A gantry crane's leg is a closed box, and this plate is one of the two walls that face along the runway. Measure from the top of the foot flange, which is 1,200 mm wide and centred on the leg's foot. The head flange, 1,510 mm wide, lies 17,650 mm higher, with its middle 225 mm further out. The edge toward the containers must be plumb and stand 500 mm inside the foot's middle. Two cross walls, 940 mm wide and 10 mm thick, follow this plate's edges. The leg carries 590 kN down, plus bending from the trolley's braking at the top; the tyres below can hold hardly any moment. It stands outdoors, and 800 plates are needed a year.

With almost no moment held at the ground, bending grows steadily up to the girder. The plate follows it: 1,000 mm wide at the foot and 1,450 at the head. The inner edge stays plumb for the containers, so only the outer edge leans, by 450 mm in 17,650. At the head the flange stands 30 mm proud on either side, room for the weld.

S355 plate of 10 mm is enough. At the foot, the smallest section, the box has 2 × 10 × (1,000 + 940) = 38,800 mm², so 590 kN gives 15 MPa. Thin plate buckles before it yields, and the widest place is the head: 4 × 190,000 × (10/1,450)² = 36 MPa, against 12 MPa of direct load there. The rest is left for the bending.

It is a plain laser-cut trapezium without holes, so the cross walls can be set along its edges and welded.

CAD program (OpenSCAD, mm):

```openscad
// Leg side. Tapered wall of a leg.

$fn = 96;

FLANGE_T = 25;
SILL_W = 1000;
SILL_TOP = 3150;
WALL_T = 10;
GIRDER_Z = 20900;
LEG_HEAD_W = 1450;
LEG_Z = SILL_TOP + 2 * FLANGE_T;
LEG_H = GIRDER_Z - 2 * FLANGE_T - LEG_Z;

linear_extrude(height = WALL_T, center = true)
    polygon([
        [-SILL_W / 2, 0],
        [SILL_W / 2, 0],
        [LEG_HEAD_W - SILL_W / 2, LEG_H],
        [-SILL_W / 2, LEG_H]
    ]);
```
